Under each motor of a drone, a speed controller must be pressed upward against the metal that cools it, and covered. Datum: the motor's axis at the mount's flat underside, x outward, z up. That underside is a 58 mm disc with a 24 mm wide nose out to x = 36 and a neck that narrows to 31 mm at x = -38, with M2.5 threads at (0, ±24.5) and (31.5, 0). The controller measures 55 x 26 x 14 mm and is centred at x = -8.5. It bears on a 1 mm gap pad under a ceiling at z = 9.5, and the pad wants a 0.2 mm squeeze. From x = -4 outward its lower 7 mm is cut away for the motor's plug. The motor's leads come down through a slot in the ceiling, 16 mm wide and from x = 20 to 28, whose outer 3 mm the motor's base leaves open. Its supply lead enters through an 18 mm hole centred on z = 0, in a wall at x = -39.5. Rotor wash drives rain at it. 720 a year.

The pad's squeeze sets the depth: 9.5 less 0.8 of pad less 14 of controller puts the controller's underside at z = -5.3. A flat lid alone would leave no room for it. I sinter the cover from PA12, because tray, lid and stops then come in one piece without a tool.

Sintering holds the depth only to about ±0.2 mm, which is all of the squeeze. So the tray's floor lies 0.3 mm lower, at z = -5.6, and each controller is shimmed from below by the tray's measured depth plus 8.75 mm less the controller's own height, nominally 0.35 mm. Of that, 0.05 mm makes up for the lid's give. A common pad squeezed by a fifth pushes back with some 60 kPa, or 86 N on 55 x 26 mm, and the lid is screwed down 10 mm outside the tray's walls: 1.5 mm thick it would give by about 0.3 mm, but at 3 mm it gives by only about 0.04 mm.

The lid follows the mount's outline, 3 mm thick, with three 2.9 mm screw holes; M2.5 x 6 screws then hold in 3 mm of thread. The tray is 26.3 mm wide inside, so the controller drops in with 0.3 mm of play. Two small ribs stand behind the step in its underside and keep it from sliding outward, with the motor's plug free between them. The outer end of the tray slopes up to the lid.

At the inner end a 16 mm wide lip reaches down to z = -9, the lower edge of the supply hole, and shields it from spray. The 0.5 mm gap beside it drains what runs down the wall, but not the tray: in a closed floor, rain that comes in by the slot for the motor's leads would stand 5.6 mm deep around the motor's plug. So the floor has two 6 mm drain holes at (2, ±9.5), one on each side of the plug.

The part in build123d (millimetres):

```python
"""Mount cover. A tray that seats the speed controller; its lip shields the supply hole.

The part's z = 0 is the mount's underside; PLATFORM_Z, POCKET_Z, FEED_Z and ESC_Z count from 2.5 below it.
"""

import math
from build123d import *

PRINT_PLAY = 0.3
M25_CLEAR = 2.9
WEB_W = 16
TOP = 15.5
CLAMP_END = -39.5
CLAMP_X1 = -38
PLATFORM_R, NOSE_X, NOSE_R, PLATFORM_Z, POCKET_Z = 29, 24, 12, 2.5, 12
FEED_D = 18
FEED_Z = 2.5
LEAD_X = 24
COVER_HOLES = [(0, -24.5), (0, 24.5), (31.5, 0)]
COVER_T = 1.5
LID_T = 3  # stiff enough to keep the pad squeezed
SHIM_ROOM = 0.3  # a shim under the controller evens out the tray's sintered depth
DRAINS, DRAIN_D = [(2, -9.5), (2, 9.5)], 6  # one on each side of the motor's plug
ESC_X = -8.5
ESC_SIZE = (55, 26, 14)
ESC_STEP = (4.5, 7)
PAD_THICK, PAD_SQUEEZE = 1, 0.2  # the cover presses the controller onto a dry gap pad
ESC_Z = POCKET_Z - PAD_THICK + PAD_SQUEEZE
CUT = Mode.SUBTRACT


def polar(r, angle):
    return r * math.cos(math.radians(angle)), r * math.sin(math.radians(angle))


def block(x0, x1, y0, y1, z0, z1, mode=Mode.ADD):
    with Locations(((x0 + x1) / 2, (y0 + y1) / 2, (z0 + z1) / 2)):
        Box(abs(x1 - x0), abs(y1 - y0), abs(z1 - z0), mode=mode)


def corners(sketch, *places):
    return [min(sketch.vertices(), key=lambda v: math.dist((v.X, v.Y), p)) for p in places]


def platform_outline():
    with BuildSketch() as plan:
        Circle(PLATFORM_R)
        with Locations((NOSE_X, 0)):
            Circle(NOSE_R)
        Polygon((CLAMP_X1, -TOP), polar(PLATFORM_R - 0.1, -118), polar(PLATFORM_R - 0.1, 118), (CLAMP_X1, TOP), align=None)
        fillet(corners(plan, (26, -12), (26, 12)), 12)
    return plan.sketch


floor, half = ESC_Z - ESC_SIZE[2] - PLATFORM_Z - SHIM_ROOM, (ESC_SIZE[1] + PRINT_PLAY) / 2
lip, back, step, knee = CLAMP_END + 0.5, ESC_X - (ESC_SIZE[0] + PRINT_PLAY) / 2, ESC_X + ESC_STEP[0] + PRINT_PLAY / 2, LEAD_X - 5
with BuildPart() as cover:
    with BuildSketch(Plane.XZ):
        Polygon((lip, 0), (lip, floor - COVER_T), (knee + 0.5, floor - COVER_T), (knee + 9.5, -COVER_T), (knee + 9.5, 0), align=None)
    extrude(amount=half + COVER_T, both=True)
    fillet(cover.edges().filter_by(Axis.X).group_by(Axis.Z)[0], 2)
    extrude(platform_outline(), -LID_T)
    block(lip, lip + COVER_T, -WEB_W / 2, WEB_W / 2, FEED_Z - FEED_D / 2 - PLATFORM_Z, floor)
    with BuildSketch(Plane.XZ):
        Polygon((back, 0), (back, floor), (knee, floor), (knee + 9, 0), align=None)
    extrude(amount=half, both=True, mode=CUT)
    for side in (-1, 1):
        block(step, step + 2, side * (half - 5), side * half, floor, 0)
    with Locations(*COVER_HOLES):
        Hole(M25_CLEAR / 2)
    with Locations(*DRAINS):
        Hole(DRAIN_D / 2)

result = cover.part
```
